A battery unit and a lamp unit for brick toys share this floor, through which the child can see the circuit board.

Datum: centre of the underside, z up.
- Grips 4 x 4 studs, 4.9 x 1.7 mm, 8 mm pitch. In the lamp unit it hangs on two such studs at x 8, y ±8 instead.
- The cover, 31.8 mm square with 3.9 mm corner radii, starts at z 3.2.
- Carries a board with its underside at z 6.2, at the corners x ±12, y ±12. At the two +x corners a 5 mm ring magnet, 1.5 mm thick, lies between, clasped by a strip with a 4.84 mm opening that reaches down to z 3.2.
- At all four corners screws of up to 1.7 mm come from below. Their heads, 3.2 x 1.4 mm, must stay clear of studs. At the +x corners the heads are 1.16 to 1.3 mm high (ISO 7045, M1.6), lie on a 0.2 mm spring washer and carry current: when the unit stands on another, a 4.8 mm metal post of the lower one rises to z 2.0 there and must touch them.
- At the -x wall a socket hangs 2.5 mm under the board at y -4.6, and a switch 1.4 mm at y 4.8. The cover is open below them, 8.2 and 6 mm wide.
- 40,000 a year.

The floor has to be clear, grip studs and hold screws, so it is moulded in PC. It is 3.2 mm high with a 1.1 mm roof.

Nine tubes and the outer wall grip the studs, and 1.2 mm ribs between the tubes stiffen the floor. So stiff a part gives little, so it leaves 4.88 mm for a stud, only 0.01 mm tight at each contact. The tubes' bores are 4.86 mm, and two of them take the studs that carry the lamp unit.

Four bosses rise at the corners, to z 4.7 under the magnets and 6.2 elsewhere. They are 4.7 mm across, so the strip's 4.84 mm opening clears them. The screws seat at z 3.4 in pockets from below. A 1.4 mm head then ends at z 2.0, 0.3 mm above the studs. At the +x corners the washer and a 1.3 mm head end at z 1.9, 0.2 mm above the studs and 0.1 mm lower than the top of a post, so head and post touch. A 1.16 mm head ends at z 2.04 and misses the post by 0.04 mm. The part as drawn therefore doesn't make contact with every screw, and SCREW_SEAT_Z must come down to 3.3. The heads at the +x corners then end at z 1.8 to 1.94, which clears the studs by at least 0.1 mm and meets the post with at least 0.06 mm to spare; with the highest heads the unit stands 0.2 mm off the lower one at that end. The 1.4 mm heads then end at z 1.9, also clear.

Two low ribs along the rear wall close the cover's openings to 0.1 mm below the socket and the switch. The core forms all of the underside, pockets included, without slides.

The model, in build123d:

```python
"""Block base."""

import math
from build123d import *

PITCH = 8
GAP = 0.1  # each side of a brick stands back from the grid
PLATE_H = 3.2
SOCKET_D = 4.86  # what walls, tubes and pins leave for a stud: 0.02 tight at each contact
NARROW_SOCKET_D = 4.84  # a part one stud wide has no tubes, and its walls give more
BASE_SOCKET_D = 4.88  # a block's ribbed base is stiffer, and has 52 contacts
WALL = (PITCH - SOCKET_D) / 2 - GAP
ROOF = 1.1
TUBE_D = 6.9  # with four flats where the studs touch
TUBE_BORE = SOCKET_D
UNDER_PIN_D = PITCH - NARROW_SOCKET_D
RIB = 1.2
DRAFT = 0.5
CAR_STUDS = 4
CASE_PLAY = 0.1
BLOCK_W = 4 * PITCH - 2 * GAP
BLOCK_R = PITCH / 2 - GAP
CORNER = 1.5 * PITCH
POST_CORNERS = [(CORNER, -CORNER), (CORNER, CORNER)]
PLAIN_CORNERS = [(-CORNER, -CORNER), (-CORNER, CORNER)]
BASE_BOSS_D = 4.7
SCREW_HOLE_D = 2
SCREW_POCKET_D = 3.4
SCREW_SEAT_Z = 3.4
MAGNET_H = 1.5
BOARD_Z = 6.2
SILL_T = 1  # two ribs on the base close the notches under the switch and the charging socket
USB_Y = -4.6  # micro USB B socket, in the rear wall
USB_SIZE = (5.4, 7.5, 2.5)
USB_NOTCH_W = 8.2
POWER_AT = (-12.3, 4.8)
POWER_SIZE = (2.6, 6.7, 1.4)
POWER_NOTCH_W = 6  # room for a fingernail at both ends
ON = (Align.CENTER, Align.CENTER, Align.MIN)
SLOPE = math.tan(math.radians(DRAFT))


def underside(nx, ny, width, length, radius=0, ribs=False, socket=SOCKET_D):
    """The room that takes the studs: inside the walls, round the tubes or pins."""
    wall = (PITCH - socket) / 2 - GAP
    with BuildSketch() as room:
        if radius:
            RectangleRounded(width - 2 * wall, length - 2 * wall, radius - wall)
        else:
            Rectangle(width - 2 * wall, length - 2 * wall)
        if ribs:
            with GridLocations(0, PITCH, 1, ny - 1):
                Rectangle(width, RIB, mode=Mode.SUBTRACT)
            with GridLocations(PITCH, 0, nx - 1, 1):
                Rectangle(RIB, length, mode=Mode.SUBTRACT)
        with GridLocations(PITCH, PITCH, max(nx - 1, 1), ny - 1):
            Circle((TUBE_D if nx > 1 else UNDER_PIN_D) / 2, mode=Mode.SUBTRACT)
            if nx > 1:
                Circle(TUBE_BORE / 2)
        if nx > 1:
            with GridLocations(PITCH, PITCH, nx - 1, ny - 1), PolarLocations(PITCH / math.sqrt(2), 4, 45):
                with Locations((-socket / 4, 0)):
                    Rectangle(socket / 2, socket / 2)
    return room.sketch


def block_outline(inset=0):
    with BuildSketch() as outline:
        RectangleRounded(BLOCK_W - 2 * inset, BLOCK_W - 2 * inset, BLOCK_R - inset)
    return outline.sketch


with BuildPart() as part:
    extrude(block_outline(), PLATE_H, taper=DRAFT)
    extrude(underside(CAR_STUDS, CAR_STUDS, BLOCK_W, BLOCK_W, BLOCK_R, ribs=True, socket=BASE_SOCKET_D), PLATE_H - ROOF, mode=Mode.SUBTRACT)
    for y, width, high in ((USB_Y, USB_NOTCH_W, USB_SIZE[2]), (POWER_AT[1], POWER_NOTCH_W + SILL_T, POWER_SIZE[2])):
        with Locations((WALL + CASE_PLAY + (SILL_T - BLOCK_W) / 2, y, PLATE_H)):
            Box(SILL_T, width, BOARD_Z - high - CASE_PLAY - PLATE_H, align=ON)
    for corners, top in ((POST_CORNERS, BOARD_Z - MAGNET_H), (PLAIN_CORNERS, BOARD_Z)):
        with Locations((0, 0, PLATE_H)), Locations(*corners):
            Cylinder(BASE_BOSS_D / 2, top - PLATE_H, align=ON)
    with Locations(*POST_CORNERS, *PLAIN_CORNERS):
        for d, top in ((SCREW_POCKET_D, SCREW_SEAT_Z), (SCREW_HOLE_D, BOARD_Z)):  # the heads lie above the studs
            Cone(d / 2 + 1.2 * SLOPE * top, d / 2, top, align=ON, mode=Mode.SUBTRACT)

result = part.part
```
